A laboratory machine carries its identification on the front edge of its base plate, near the left end, where it can be read without moving the machine. That edge is 12 mm high, and at half its height it has two M3 threads, 6 mm deep, 15.5 and 43.5 mm from the base's left end, for button-head screws with 5.7 mm heads. The tag bears no load but is wiped with 70% ethanol for the life of the machine, and hands and cloths pass over it; one goes on each of 60 machines a year.

Frequent wiping with ethanol would wear a printed label, so the tag is a plate of stainless steel 304, which needs no coating. It is laser-cut from 1.2 mm sheet, tumbled to take the burr off the edges that a cloth meets, and polished. The base's edge backs it over its whole area, so thin sheet is stiff enough.

It measures 42 x 9 mm. On the 12 mm edge that leaves 1.5 mm above and below, so the tag does not overhang the base. Two 3.4 mm holes, 28 mm apart, match the threads, and the 5.7 mm screw heads leave about 22 mm between them for the marking. Each machine's identification is laser-engraved in that space, 0.1 mm deep, because ink on the steel would wear as a printed label does. Two lines of characters 3 mm high, 1 mm apart, take 7 of the plate's 9 mm. The engraving follows the polishing, which would blur it, and is done before the plate is fitted. Its text differs on each of the 60 machines, so the program builds the plate that is common to all, and gives the engraving in a comment. The corners are rounded to 1.5 mm so that they do not catch.

CAD program (build123d, mm):

```python
"""Tag plate."""

from build123d import *

TAG_L = 42
TAG_SCREW_X = 14
SHEET = 1.2
CLEAR = {2.5: 2.9, 3: 3.4, 4: 4.5, 5: 5.5, 6: 6.6}
UP = (0, 0, 1)
RIGHT = (1, 0, 0)
AFT = (0, 1, 0)
UNDER = (Align.CENTER, Align.CENTER, Align.MAX)
CUT = Mode.SUBTRACT
XY = Plane.XY


def at(x, y, z, way=UP):
    """A place on a face that looks along way."""
    return Plane((x, y, z), x_dir=AFT if way[0] else RIGHT, z_dir=way).location


def polygon(corners):
    """An outline; a third number rounds that corner."""
    with BuildSketch() as shape:
        Polygon(*[c[:2] for c in corners], align=None)
        for x, y, r in (c for c in corners if len(c) > 2):
            fillet(shape.vertices().sort_by_distance((x, y, 0))[0], r)
    return shape.sketch


def pad(shape, low, high, mode=Mode.ADD, plane=XY):
    """Extrudes a sketch, or a list of corners, from low to high over the plane."""
    extrude(plane.offset(low) * (polygon(shape) if isinstance(shape, list) else shape), high - low, dir=plane.z_dir, mode=mode)


def box(x0, x1, y0, y1, low, high, r=0, mode=Mode.ADD, plane=XY):
    pad([(x, y, r) if r else (x, y) for x, y in ((x0, y0), (x1, y0), (x1, y1), (x0, y1))], low, high, mode, plane)


def drill(places, d, depth):
    with Locations(*places):
        Cylinder(d / 2, depth, align=UNDER, mode=CUT)


# After polishing, each machine's identification is laser-engraved between the screws: 0.1 deep, two lines, 3 high
with BuildPart() as plate:
    box(-TAG_L / 2, TAG_L / 2, -4.5, 4.5, 0, SHEET, 1.5)
    drill([at(s * TAG_SCREW_X, 0, SHEET) for s in (1, -1)], CLEAR[3], SHEET)

result = plate.part
```
